Please design a fixed-pitch propeller for a spraying drone, turning anticlockwise seen from above. It should lift 70 N at about 2,650 rpm and 177 N at about 4,350 rpm, and stay whole and true up to 5,400 rpm.

It is clamped between two flat aluminium discs, 38 mm across, by four M4 screws on a 26 mm circle. Each screw runs in a metal sleeve, 6 mm outside and 13 mm long, which takes the clamping force. A 10 mm pilot on the motor's shaft centres it.

Neighbouring rotors turn 850 mm away, and at least 50 mm must stay free between the discs. Blades meet spray, grit and the odd leaf. They are replaced in the field, so price counts. We need 900 a year plus spares, and the maker cannot lay up carbon fibre.

Price and the lack of carbon lead to one piece in PA6 with 30% glass, injection moulded. Hub and two blades come out together, with no pivots to wear.

The room allows 800 mm; I take 762 mm, which leaves 88 mm between discs. The blade angle falls from 21.5° at a quarter of the radius to 8° at the tip. At three quarters of the radius it is 10.3°, an advance of about 330 mm a turn. Lift at both speeds still needs a test stand.

Nylon is soft for a blade, so sections are 6 mm thick near the hub and 1.6 mm at the tip, with 4% camber. They are fullest toward the leading edge, which helps the blade to keep its twist at speed. Edges end in a 0.9 mm land that the melt can fill.

The hub is 40 mm across and 13 mm high, level with the sleeves. Pockets from below core it out between the screw bosses, so it cools evenly.

The part in CadQuery (millimetres):

```python
"""Anticlockwise propeller."""

from math import cos, radians, sin, tan
import cadquery as cq

PROP_HUB_D, PROP_HUB_H, PROP_BORE, PROP_PCD, PROP_LAND = 40, 13, 10, 26, 0.9
PROP_STATIONS = [(0, 28, 0, 6, 0, 0), (32, 36, 0, 6, 10, 0), (64, 57, 0, 6, 19, 0), (96, 69, 0, 5.9, 21.5, 0), (128, 70, 0, 5.7, 20.5, 0), (160, 66, 0, 5.4, 18.2, 0.3), (192, 61, 0, 5, 15.3, 0.6),
                 (224, 56, 0, 4.6, 13.2, 1), (256, 50.5, 0, 4.1, 11.6, 1.5), (288, 44.5, 0, 3.5, 10.3, 2.1), (320, 38, 0, 2.9, 9.3, 2.9), (352, 29.5, -0.7, 2.3, 8.5, 3.7), (381, 14, -4, 1.6, 8, 4.5)]
PROP_CAMBER, PROP_NOSE = 0.04, 1.1  # thick toward the leading edge, so that nylon keeps its twist to 5400 rpm
PROP_WALL, PROP_RIB, LIMITER_D, LIMITER_HOLE = 2.5, 2, 6, 6.1


def polar(r, angle):
    return r * cos(radians(angle)), r * sin(radians(angle))


PROP_SCREWS = [polar(PROP_PCD / 2, 90 * k) for k in range(4)]


def blade_stations(hand):
    """Tip to tip: x, the low and the high y, the mid-line's height at each, the thickness, and which edge leads: 1 for the high y, -1 for the low y, fading to 0 at the axis inside a radius of 64 mm."""
    rows = []
    for side, stations in ((-1, PROP_STATIONS[:0:-1]), (1, PROP_STATIONS)):
        for r, width, middle, thick, angle, rise in stations:
            lead, lift = side * hand, width / 2 * tan(radians(angle))
            rows.append((side * r, lead * middle - width / 2, lead * middle + width / 2, rise - lead * lift, rise + lead * lift, thick, lead * min(r / PROP_STATIONS[2][0], 1)))
    return rows


def blade_section(x, y0, y1, z0, z1, thick, lead):
    """A cambered aerofoil of two cubic curves, fullest toward the leading edge, with a land at each edge."""
    swell = [0, *[(thick - PROP_LAND) * (4 / 3 + side * PROP_NOSE * lead) / (1 + 0.13 * abs(lead)) for side in (-1, 1)], 0]
    arch = 4 / 3 * PROP_CAMBER * (y1 - y0) * abs(lead)
    back, face = ([cq.Vector(x, y0 + (y1 - y0) * k / 3, z0 + (z1 - z0) * k / 3 + (arch if t else 0) + way * (PROP_LAND + t) / 2) for k, t in enumerate(swell)] for way in (1, -1))
    return cq.Wire.assembleEdges([
        cq.Edge.makeBezier(back),
        cq.Edge.makeLine(back[-1], face[-1]),
        cq.Edge.makeBezier(face[::-1]),
        cq.Edge.makeLine(face[0], back[0]),
    ])


def blades(hand):
    """hand: 1 turns anticlockwise from above, -1 clockwise."""
    return cq.Workplane(obj=cq.Solid.makeLoft([blade_section(*row) for row in blade_stations(hand)]))


def hub_pockets():
    """They core the hub out from below, between its screw bosses."""
    boss = LIMITER_D + 2 * PROP_RIB - 1
    plan = (
        cq.Sketch()
        .circle(PROP_HUB_D / 2 - PROP_WALL)
        .rect(PROP_HUB_D, boss, mode="s")
        .rect(boss, PROP_HUB_D, mode="s")
        .vertices()
        .fillet(2)
        .reset()
    )
    return (
        cq.Workplane("XY", origin=(0, 0, -PROP_HUB_H / 2))
        .placeSketch(plan)
        .extrude(PROP_HUB_H - PROP_WALL, taper=1)
    )


def propeller_blank(hand):
    """Without its bore."""
    half = PROP_HUB_H / 2
    hub = (
        cq.Workplane("XZ")
        .polyline([(0, -half), (PROP_HUB_D / 2 - 0.3, -half), (PROP_HUB_D / 2, 0), (PROP_HUB_D / 2 - 0.3, half), (0, half)])
        .close()
        .revolve(360, (0, 0, 0), (0, 1, 0))
    )
    screws = cq.Workplane("XY").pushPoints(PROP_SCREWS).circle(LIMITER_HOLE / 2).extrude(half, both=True)
    return blades(hand).union(hub).cut(screws).cut(hub_pockets())


hand = 1

bore = cq.Workplane("XY").circle(PROP_BORE / 2).extrude(PROP_HUB_H, both=True)

result = propeller_blank(hand).cut(bore)
```
